- Closes the rear of a small air cylinder and takes the piston's knock.
- Datum: the cover's inner face, z 0, with z toward the outside.
- Barrel: 16.5 mm seat up to z 3.17, a 30° cone, then a 17 mm mouth from z 3.6. The barrel ends at z 7.
- A 17 x 1 snap ring holds the cover, its near face at z 4.7. Closed for fitting, it leaves 8.8 mm free in the middle.
- Gasket: O-ring 14.5 x 1 mm.
- The piston's bumper, 13 mm across, comes to rest at z 0.7 and bulges when struck.
- The rod's tail, 5.46 mm across, rests at z 3 and overruns by up to 0.6 mm. The piston's hub, 7.6 mm across, reaches z 0.2, and a 6.5 mm collar z 1.7; both overrun likewise.
- Loads: 1.05 MPa proof pressure; 800 N from the bumper.
- 20,000 a year.

Every neighbour is round, so the cover is turned from 6061 bar in two chuckings and chromated against corrosion.

It is 16.42 mm across in the 16.5 mm seat, with a 16.92 mm flange that the snap ring holds. The cone stops it from going in too far, with 0.2 mm of float.

The O-ring groove has a 14.9 mm root. That leaves 0.8 mm for a 1 mm cord, a squeeze of one fifth. A recess 14.4 mm across and 0.7 mm deep seats the bumper and gives it 0.7 mm a side to bulge.

The rod's tail and the hub need a pocket, 8 mm across and 4.5 mm deep. It keeps 0.9 mm of air behind the tail even when the bumper is squeezed by 0.6. That pocket would leave only 0.2 mm under the flange's outer face, so an 8.6 mm boss stands out through the ring and makes the floor 1.5 mm thick. The boss still clears the closed ring.

CAD program (build123d, mm):

```python
"""Head cover."""

import math
from build123d import *

BODY_L = 60
COVER_SEAT_D = 16.5
MOUTH_D, MOUTH_DEPTH, MOUTH_CONE = 17, 3.4, 30
RING_LAND = 1.3
RING_T = 1
CONE_SLOPE = math.tan(math.radians(MOUTH_CONE))
CONE_L = (MOUTH_D - COVER_SEAT_D) / 2 / CONE_SLOPE
RING_X = BODY_L - RING_LAND - RING_T
CORD, CORD_GROOVE_W, CORD_GROOVE_DEPTH = 1, 1.4, 0.8
COVER_X, COVER_L = 53, 6
COVER_PLAY, COVER_FLOAT = 0.08, 0.2  # across its seat, and between cone and snap ring
COVER_D, FLANGE_D = COVER_SEAT_D - COVER_PLAY, MOUTH_D - COVER_PLAY
FLANGE_TOP = RING_X - COVER_X
FLANGE_FOOT = BODY_L - MOUTH_DEPTH - COVER_X + COVER_FLOAT - COVER_PLAY / 2 / CONE_SLOPE
COVER_LAND, COVER_CHAMFER = 1.5, 0.3
COVER_ROOT_D = COVER_SEAT_D - 2 * CORD_GROOVE_DEPTH
RECESS_D, RECESS_DEPTH = 14.4, 0.7  # seat of the rear bumper, with room for its bulge
POCKET_D, POCKET_DEPTH, POCKET_R = 8, 4.5, 1  # room for the rod's end
BOSS_D, BOSS_R = 8.6, 0.4  # inside the 8.8 that the closed snap ring leaves free
CORNER = (Align.MIN, Align.MIN)


def rims(part, d, *heights):
    """The circular edges of diameter d at the given z."""
    circles = part.edges().filter_by(GeomType.CIRCLE)
    return [e for e in circles if abs(2 * e.radius - d) < 1e-4 and any(abs(e.arc_center.Z - z) < 1e-4 for z in heights)]


with BuildPart() as cover:
    with BuildSketch(Plane.XZ):
        Polygon(
            (0, 0), (COVER_D / 2, 0),
            (COVER_D / 2, FLANGE_FOOT - CONE_L), (FLANGE_D / 2, FLANGE_FOOT),
            (FLANGE_D / 2, FLANGE_TOP), (BOSS_D / 2, FLANGE_TOP),
            (BOSS_D / 2, COVER_L), (0, COVER_L),
            align=None,
        )
        # Bumper recess, pocket for the rod's end and O-ring groove
        Rectangle(RECESS_D / 2, RECESS_DEPTH, align=CORNER, mode=Mode.SUBTRACT)
        Rectangle(POCKET_D / 2, POCKET_DEPTH, align=CORNER, mode=Mode.SUBTRACT)
        with Locations((COVER_ROOT_D / 2, COVER_LAND)):
            Rectangle(CORD, CORD_GROOVE_W, align=CORNER, mode=Mode.SUBTRACT)
    revolve(axis=Axis.Z)
    fillet(rims(cover, POCKET_D, POCKET_DEPTH), POCKET_R)
    fillet(rims(cover, BOSS_D, FLANGE_TOP), BOSS_R)
    chamfer(rims(cover, COVER_D, 0) + rims(cover, BOSS_D, COVER_L), COVER_CHAMFER)

result = cover.part
```
